A robot arm hangs from a vertical mild steel tube, 108 mm outside with a 6 mm wall. Design the piece that joins the tube's lower end to the arm's steel base plate.

Take the tube's axis and the plate's upper face as datum. The plate has six clearance holes for M10 on a 146 mm circle, the first 30° from the x axis. The screws are M10 x 25 and come up from below, with 12 mm of plate under their heads. Two connector boxes stand on the same face, their inner sides 86 mm from the axis.

The joint carries 2.2 kN of hanging weight and a bending moment of 870 N m from any side. The plate must come off again; the tube need not. Dry indoor air. We need one.

The plate is removable and its screws come from below, so this piece carries the threads. It is a ring of S235, which welds to the tube, laser-cut from 12 mm plate, tapped, and painted after welding.

The outside is 170 mm: a radius of 85, 1 mm clear of the connector boxes. The bore is 96 mm, the same as the tube's. Six M10 threads lie on the 146 mm circle. Their edges stand 14 mm outside the tube, which leaves room for a fillet weld all round.

The moment loads the worst screw with 4 x 870 / (6 x 0.146) = 4.0 kN, and the weight adds 0.4 kN. That force acts 19 mm outside the tube. On a sixth of the tube's circumference, 56 mm wide and 12 thick, it bends the ring at about 61 MPa, well under the steel's 235. The thickness also gives each thread 1.2 diameters of engagement.

The model, in CadQuery:

```python
"""Lower flange."""

import cadquery as cq

MOUNT_TUBE, MOUNT_WALL = 108, 6
FLANGE = 12
LOW_FLANGE, LOW_CIRCLE, LOW_BOLT, LOW_BOLTS = 170, 146, 10, 6

result = (
    cq.Workplane("XY")
    .circle(LOW_FLANGE / 2)
    .circle(MOUNT_TUBE / 2 - MOUNT_WALL)
    .extrude(FLANGE)
    .cut(
        cq.Workplane("XY")
        .polarArray(LOW_CIRCLE / 2, 30, 360, LOW_BOLTS)
        .circle(LOW_BOLT / 2)
        .extrude(FLANGE)
    )
)
```
